The lower end of an upright ball-screw slide needs closing, and the screw's foot needs steadying there. With the screw's axis and the rail's end face as zero, the rail's section runs from −17 to +14 mm in depth and 30 mm to either side, with M4 threads at −10 and +7 by ±24.5 mm; the screw's 6 mm journal ends 6 mm below the face and carries a 15 mm ball bearing, 5 mm wide, flush with it. Two rubber buffers, 8 mm across, sit on the face at +4 by ±13 mm and meet the slide's carriage with up to 235 N; the screw's thrust is taken at its top, the soil comes within 50 mm of the rail's end, and two plates are made a year.

This is a lid with a bearing seat. It carries radial load from the screw and, at the end of travel, a push from the buffers.

I mill it from 6061, 31 × 60 mm, flush with the rail's outline so that nothing catches in grass. It is 10 mm thick: 5 for the bearing and 5 for the floor under it. That leaves about 36 mm to the soil even with 4 mm screw heads below.

The seat is 15 mm less 0.015, for a light press. A 12 mm hole goes on through the floor, leaving a 1.5 mm ledge for the outer ring and room for the journal's tip.

Four 4.5 mm holes take M4 screws; the buffers sit nearer the pair at +7 mm, so of their 235 N about 97 N falls on each of those two. The face beside the bearing stays flat, so the buffers can be glued on.

Seat and screw holes are cut in one set-up, but the 4.5 mm holes let the plate shift 0.25 mm any way on its M4 screws, so they don't line the ball screw up with the rail. That is done at fitting: with the four screws still loose, the carriage is run down close to the buffers, where its nut centres the ball screw and the plate with it; then the four are tightened. Black anodising guards against damp. The seat is plugged for it: a film of 10 µm grows about 5 µm inward all round, which would turn the 0.015 mm press into 0.025 mm and pinch the bearing.

The part in CadQuery (millimetres):

```python
"""Column end plate."""

import cadquery as cq

CLEAR = {3: 3.4, 4: 4.5, 5: 5.5, 6: 6.6, 20: 21}
SEAT_FIT = 0.015
COLUMN_BACK = -17
COLUMN_FACE = 14
COLUMN_W = 60
COLUMN_END_HOLES = [(x, y) for x in (-10, 7) for y in (-24.5, 24.5)]
END_PLATE_T, END_BEARING_D, END_BEARING_W, END_PASSAGE_D = 10, 15, 5, 12  # 696

result = (
    cq.Workplane("XY")
    .moveTo((COLUMN_BACK + COLUMN_FACE) / 2, 0)
    .rect(COLUMN_FACE - COLUMN_BACK, COLUMN_W)
    .extrude(-END_PLATE_T)
    .faces(">Z")
    .workplane(origin=(0, 0, 0))
    .cboreHole(END_PASSAGE_D, END_BEARING_D - SEAT_FIT, END_BEARING_W)
    .pushPoints(COLUMN_END_HOLES)
    .hole(CLEAR[4])
)
```
